Twenty of these a year tie the lid of a small rover to its end plates, one in each upper corner of the box.

Take the corner where the end plate's inner face meets the plane 0.25 mm inside the lid's lined wall. An M3 screw comes through the end plate 10 mm from that corner, and another through the lid's wall 20.5 mm from it, both at the same height. Both are driven from outside, and nobody can reach behind them. The lid slides down over the part and comes off often, so its film lining must not catch. The same part has to serve left and right, front and rear. In a 10 g landing the lid and the battery on it pull with about 15 N, shared by eight screws.

At 2 N a screw, strength is no issue; lasting threads are. An angle of 1.52 mm 5052, laser-cut and bent once, would give a tapped M3 hole only three turns, so each leg has a 4.2 mm hole for a clinch nut instead. The nuts hold themselves while the screws are driven from outside.

The legs are 25.5 and 15 mm long, which leaves 5 mm beyond each nut's centre, and 10 mm wide, for which the lid has room. That width leaves 5 mm on either side of a nut's centre too, where makers of M3 clinch nuts ask for 4.8 mm; a width of 9 mm would leave only 4.5 mm. The long leg's bevels take 1 mm of the 5 mm at the outer face, so the nuts are pressed in before the bevels are ground, while the sheet around them is still whole.

Turned over, the bracket fits the opposite corner, so either edge of the long leg may be the upper one. Both therefore have a 1 mm bevel on the outer face, ground after bending, that leads the lid's film past. One part then covers all four corners.

The model, in OpenSCAD:

```openscad
// Corner bracket. Both edges of the long leg lead the cover in, as either may be the top.

$fn = 96;

BODY_L = 180;
BODY_D = 66;
SHEET = 1.52;
BEND_R = SHEET;
END_X = BODY_L / 2;
WALL_Y = BODY_D / 2;
INNER_X = END_X - SHEET;
COVER_SCREW_X = 68;
FILM = 0.2;
LINED_Y = WALL_Y - SHEET - FILM;
// a side, for the liner's glue and the bends; the cover's screws spring brackets and skirts over it
COVER_PLAY = 0.25;
COVER_LEAD_IN = 1;
FRAME_Y = LINED_Y - COVER_PLAY;
// clinch nuts need 4.8 from centre to edge, and go in before the bevels are ground
END_SCREW_Y = 21;
BRACKET_W = 10;
BRACKET_TIP = 5;
CLINCH_HOLE = 4.2;
SIGNS = [-1, 1];
// outer corner to each nut
BRACKET_LONG = INNER_X - COVER_SCREW_X;
BRACKET_SHORT = FRAME_Y - END_SCREW_Y;
eps = 0.01;


module rounded_square(r) {
    offset(r) offset(delta = -r) square(BODY_D);
}

module section() {
    intersection() {
        square([BRACKET_LONG + BRACKET_TIP, BRACKET_SHORT + BRACKET_TIP]);
        difference() {
            rounded_square(BEND_R + SHEET);
            translate([SHEET, SHEET]) rounded_square(BEND_R);
        }
    }
}

module clinch_hole() {
    translate([0, 0, -eps]) cylinder(h = SHEET + 2 * eps, d = CLINCH_HOLE);
}

module folded_bracket() {
    difference() {
        linear_extrude(BRACKET_W, center = true) section();
        translate([BRACKET_LONG, 0, 0]) rotate([-90, 0, 0]) clinch_hole();
        translate([0, BRACKET_SHORT, 0]) rotate([0, 90, 0]) clinch_hole();
    }
}


difference() {
    folded_bracket();
    for (s = SIGNS)
        translate([-eps, 0, s * BRACKET_W / 2])
            rotate([90, 0, 90])
                cylinder(h = BRACKET_LONG + BRACKET_TIP + 2 * eps, r = COVER_LEAD_IN, $fn = 4);
}
```
